- Job: lead a robot's harness up through its turning base joint, and form the inner wall of the grease bath there.
- Datum: the base's top face, heights upward.
- Base: a 70 mm H7 counterbore, 6 deep, above a 58 mm H7 bore that ends at -30.
- Reducer, bolted down on the base: a 70 mm recess, 4 deep, then a bore of at least 62 mm through the gears above.
- Turret: turns ±170° at 230°/s. Its lip seal, for a 58 mm shaft, sits from 108 to 116, above an opening of 60 mm. The turret's top is at 119, and 15 mm above it is free.
- Contents: 18 loose cables and hoses, none over 7.6 mm, which twist with the joint.
- Grease must not leak down into the base.
- 2,000 a year.

The pipe stands still while the turret turns round it, so it needs a firm foot and a smooth seal track. I turn it from C45 tube and blacken it.

A 70 mm collar, 10 high, fills the base's counterbore and the reducer's recess. The bolted-down reducer traps it, so the pipe needs no screws. Below the collar a 58 mm spigot fills the 24 mm of bore. A groove 2.8 wide and 1.5 deep there takes a 2 mm O-ring, which keeps grease out of the base.

Above the collar the pipe stays at 58 mm for 120 mm. It clears the gears by at least 2 mm and the turret's opening by 1 mm, and ends 5 mm above the turret. The lip runs at only 4.0 rad/s × 29 mm = 0.12 m/s.

The 52 mm bore leaves a 3 mm wall. The lines fill about 23% of it, so they can twist freely. Its mouths have 1 mm chamfers to spare the cable jackets.

CAD program (build123d, mm):

```python
"""J1 pipe. Its lower end lies on z = 0, so the base's top face is at z = 30."""

from build123d import *

LEAD = 0.5
J1_PIPE_D, J1_PIPE_BORE, J1_PIPE_COLLAR = 58, 52, 70
WAYS = {"+X": Plane.YZ, "-Y": Plane.XZ, "+Z": Plane.XY, "-X": -Plane.YZ, "+Y": -Plane.XZ, "-Z": -Plane.XY}


def sign(way):
    return -1 if isinstance(way, str) and way[0] == "-" else 1


def local(way, spot):
    """A spot in the coordinates of the plane that looks that way."""
    return (spot[0], -spot[1], *spot[2:]) if isinstance(way, str) and way in ("-X", "+Y", "-Z") else tuple(spot)


def plane(way, level=0):
    return (WAYS[way] if isinstance(way, str) else way).offset(sign(way) * level)


def outline(way, level, corners):
    """A face through corners (a, b) or (a, b, radius)."""
    corners = [local(way, c) for c in corners]
    if sum(a[0] * b[1] - a[1] * b[0] for a, b in zip(corners, corners[1:] + corners[:1])) < 0:
        corners.reverse()
    with BuildSketch(plane(way, level)) as sketch:
        Polygon(*[c[:2] for c in corners], align=None)
        for a, b, radius in (c for c in corners if len(c) > 2 and c[2]):
            fillet(sketch.vertices().sort_by_distance((a, b, 0))[0], radius)
    return sketch.sketch.face()


def revolved(profile):
    """A solid about z from (radius, z) corners."""
    with BuildPart() as body:
        revolve(outline("-Y", 0, profile), Axis.Z)
    return body.part


def turned(outside, inside=0, lead=LEAD):
    """A stepped round body from z = 0: (diameter, length) outside and inside, or one bore right through. Outer corners are chamfered."""
    def steps(rows):
        z, points = 0, []
        for d, length in rows:
            points += [(d / 2, z), (d / 2, z + length)]
            z += length
        return points

    inside = inside if isinstance(inside, list) else [(inside, sum(length for _, length in outside))]
    corners = [Vector(p) for p in steps(outside) + steps(inside)[::-1]]
    profile = []
    for before, here, after in zip(corners[-1:] + corners, corners, corners[1:] + corners[:1]):
        into, onward = here - before, after - here
        size = min(lead, into.length / 3, onward.length / 3)
        if size and here.X and into.cross(onward).Z > 0:
            profile += [here - into.normalized() * size, here + onward.normalized() * size]
        else:
            profile.append(here)
    return revolved([(p.X, p.Y) for p in profile])


with BuildPart() as pipe:
    add(turned([(J1_PIPE_D, 10), (J1_PIPE_D - 3, 2.8), (J1_PIPE_D, 11.2), (J1_PIPE_COLLAR, 10), (J1_PIPE_D, 120)], J1_PIPE_BORE, 1))

result = pipe.part
```
